A hand knob sets the width of the film former on a flow wrapper. It turns a stainless M12 screw, pitch 1.75 mm, inside a fixed tube of 28 mm bore and 40 mm outside diameter. We need the nut for the screw's right-handed half. It moves one folding wing.

The wing's block slides on the outside of the tube. Two 5 mm pins, 12 mm apart along the tube and evenly about the block's middle, pass from the block through a slot in the tube to the nut. They end 8 mm from the screw's axis.

From the screw's centre, the block's middle travels from 39.5 to 114.5 mm. The thread begins at 5 mm and the tube ends at 136 mm. At each end of travel a pin meets the end of the slot. A hand can then press with about 1 N m / (5.4 mm × 0.23) = 0.8 kN. The screw runs dry among crumbs and is turned only at a change of product. 120 a year.

This nut runs dry on a stainless screw, so it is phosphor bronze; stainless on stainless would tend to seize. It is turned from bar and tapped M12 right through.

The outside is 27.5 mm, which leaves 0.25 mm all round in the tube. The nut slides without rubbing hard, and the block outside does the guiding. At 25 mm long it has about two diameters of thread, and at both ends of travel it stays on the thread and inside the tube.

Two 5 mm holes in one side take the pins, which move the wing and stop the nut from turning. They are 5.75 mm deep and end 2 mm short of the thread, so a pin cannot touch the screw. If one pin takes the whole stop force, the bronze sees 800 N / (5 × 5.75 mm²) = 28 MPa. The holes are reamed together with the block's, so that both pins fit in line. Nut and block then stay together as a set.

The model, in CadQuery:

```python
"""Right hand nut."""

import cadquery as cq

FORMER_PINS = [(-6, 0), (6, 0)]
FORMER_PIN_D = 5

# A round nut along Y, both ends chamfered
nut = (
    cq.Workplane("XZ")
    .circle(27.5 / 2)
    .extrude(12.5, both=True)
    .edges("%CIRCLE")
    .chamfer(0.5)
    .faces(">Y")
    .workplane()
    .hole(12)
)

# Blind holes for the former pins
pins = (
    cq.Workplane("YZ", origin=(-14, 0, 0))
    .pushPoints(FORMER_PINS)
    .circle(FORMER_PIN_D / 2)
    .extrude(6)
)

result = nut.cut(pins)
```
